Around each jet propeller of a pool cleaner goes a shroud that also carries a hand-turned nozzle; a robot has two, so 40,000 a year. Along the pump axis from the robot's middle, the 58 mm propeller turns from 97 to 115 mm, the shaft ends at 118 mm, and the finger guard ahead of it stops at 94 mm. The shroud mounts on the outer face of a bulkhead at 127.5 mm, with a 66.8 mm hole and two M4 bolts 42 mm either side of the axis. The nozzle's collar, 66 mm in bore, turns over it between 131 and 146 mm against a 65 × 2 mm rubber ring with about 0.9 N m. The jet is 20 m³/h of chlorinated water and should leave without swirl.

Propeller and nozzle share one axis, so a single ABS moulding serves both, with a flange between them.

The bore is 60.4 mm at the flange and widens to about 61 mm at the mouth. Round the propeller that leaves 1.3 to 1.5 mm at the tips, enough to pass fine sand. The mouth starts at 95 mm, just behind the guard, and its inner edge is rounded by 1.5 mm to lead the water in.

Beyond the flange the outside is a plain spigot of 65.6 mm, on which the collar and its ring turn. Inside that length three vanes cross the full bore and make six sectors, which take out the swirl. They begin 9.5 mm past the shaft's end and also stiffen the spigot.

The flange is 3 mm thick with two bolt ears. All the drafts run away from it, so the mould parts there.

The part in FreeCAD (millimetres):

```python
"""Duct. The shroud of a propeller, with vanes that take the swirl out of the jet, and the spigot of the nozzle."""

import math

import FreeCAD as App
import Part
from FreeCAD import Vector

BULKHEAD_X = 127.5
DUCT_X, DUCT_END_X, DUCT_BORE, DUCT_R, DUCT_FLANGE, DUCT_BOLT = 95, 146, 30.2, 32.8, 3, 42
NOZZLE_R = 36

ORIGIN = Vector(0, 0, 0)
AXIS_X = Vector(1, 0, 0)


def across(profile, half):
    """A side profile of (x, z) corners, drawn out to both sides."""
    points = [Vector(x, -half, z) for x, z in profile]
    return Part.Face(Part.makePolygon(points + points[:1])).extrude(Vector(0, 2 * half, 0))


def duct_flange(gap=0.0):
    r = NOZZLE_R + 0.8 + gap
    h = 5.5 + gap
    y = math.sqrt(r**2 - h**2)  # where the ears leave the circle

    def at(py, pz):
        return Vector(BULKHEAD_X, py, pz)

    outline = [
        Part.Arc(at(y, h), at(0, r), at(-y, h)),
        Part.LineSegment(at(-y, h), at(-DUCT_BOLT, h)),
        Part.Arc(at(-DUCT_BOLT, h), at(-DUCT_BOLT - h, 0), at(-DUCT_BOLT, -h)),
        Part.LineSegment(at(-DUCT_BOLT, -h), at(-y, -h)),
        Part.Arc(at(-y, -h), at(0, -r), at(y, -h)),
        Part.LineSegment(at(y, -h), at(DUCT_BOLT, -h)),
        Part.Arc(at(DUCT_BOLT, -h), at(DUCT_BOLT + h, 0), at(DUCT_BOLT, h)),
        Part.LineSegment(at(DUCT_BOLT, h), at(y, h)),
    ]
    return Part.Face(Part.Wire([piece.toShape() for piece in outline]))


face = BULKHEAD_X + DUCT_FLANGE
section = [(DUCT_X, DUCT_BORE + 0.33), (BULKHEAD_X, DUCT_BORE), (DUCT_END_X, DUCT_BORE + 0.18), (DUCT_END_X, DUCT_R - 0.8), (DUCT_END_X - 1, DUCT_R - 0.14), (face, DUCT_R),
           (BULKHEAD_X, DUCT_R + 0.1), (DUCT_X, DUCT_R - 0.23)]
points = [Vector(x, 0, z) for x, z in section]
duct = Part.Face(Part.makePolygon(points + points[:1])).revolve(ORIGIN, AXIS_X, 360)

# the round lip of the inlet
lip = [e for e in duct.Edges
       if isinstance(e.Curve, Part.Circle) and abs(e.Curve.Center.x - DUCT_X) < 1e-3 and e.Curve.Radius < DUCT_R - 1]
duct = duct.makeFillet(1.5, lip)

flange = duct_flange().extrude(Vector(DUCT_FLANGE, 0, 0))
flange = flange.cut(Part.makeCylinder(DUCT_R - 1, DUCT_FLANGE + 2, Vector(BULKHEAD_X - 1, 0, 0), AXIS_X))
for y in (DUCT_BOLT, -DUCT_BOLT):
    flange = flange.cut(Part.makeCylinder(2.25, DUCT_FLANGE + 2, Vector(BULKHEAD_X - 1, y, 0), AXIS_X))

vanes = []
for turn in (0, 60, 120):
    vane = across([(BULKHEAD_X, -0.9), (DUCT_END_X - 1, -0.6), (DUCT_END_X - 1, 0.6), (BULKHEAD_X, 0.9)], DUCT_BORE + 1)
    vane.rotate(ORIGIN, AXIS_X, turn)
    vanes.append(vane)

result = duct.multiFuse([flange] + vanes).removeSplitter()
Part.show(result)
```
